This is the body of a roller that presses film on to battery cells. A soft rubber cover, 30 mm outside and 240 mm long, will be cast on its middle, and wants at least 4 mm of thickness.

The roller turns on a standing axle 10 mm in diameter, through two 688 ball bearings (8 x 16 x 5 mm). The axle steps down to 8 mm at 156.8 mm each side of the middle. The bearings sit just outside those steps with 0.2 mm of float at each end. Their outer rings turn with the roller. The blocks that hold the axle begin 164 mm from the middle.

Normal load is 55 N. An oversize cell can raise it to 250 N. Under the normal load the roller should bend less than 0.2 mm, so the pressure stays even. 60 a year.

Bending sets the section. A 20 mm aluminium tube with a 14 mm bore bends 55 × 319³ / (48 × 69,000 × 5,968) = 0.09 mm under a central 55 N. At 250 N its stress is 125 × 159.5 / 597 = 33 MPa, low for 6061-T6. The cover keeps 5 mm of rubber.

The piece is turned to 324 mm long, which leaves 2 mm to each block. Each end has a bearing seat 15.99 mm across and 5 mm deep, so the rings press in tight and finish flush. A 0.5 mm lead-in starts them square. The seat floors are 314 mm apart, which gives the float asked for.

The 14 mm bore leaves a 1 mm ledge behind each outer ring and 2 mm of air around the axle.

The part in build123d (millimetres):

```python
"""Roller core."""

from types import SimpleNamespace as Sizes
from build123d import *

CORE_D = 20
CORE_BORE = 14
CORE_L = 324
PRESS_BEARING = Sizes(bore=8, d=16, w=5, ring=10.6)  # ISO 15, 688
SEAT_UNDER = 0.01
SEAT_EDGE = 0.5
SIDES = (-1, 1)
UNDER = (Align.CENTER, Align.CENTER, Align.MAX)


def facing(normal, points):
    """Places on a face that looks along the normal."""
    return Locations(*[Plane(origin=Vector(p), z_dir=normal).location for p in points])


def blind(d, depth):
    Cylinder(d / 2, depth, align=UNDER, mode=Mode.SUBTRACT)


def bore(d, depth, lead_in):
    blind(d, depth)
    Cone(d / 2, d / 2 + lead_in, lead_in, align=UNDER, mode=Mode.SUBTRACT)


with BuildPart() as core:
    Cylinder(CORE_D / 2, CORE_L)
    for end in SIDES:
        with facing((0, 0, end), [(0, 0, end * CORE_L / 2)]):
            bore(PRESS_BEARING.d - SEAT_UNDER, PRESS_BEARING.w, SEAT_EDGE)
    Hole(CORE_BORE / 2)

result = core.part
```
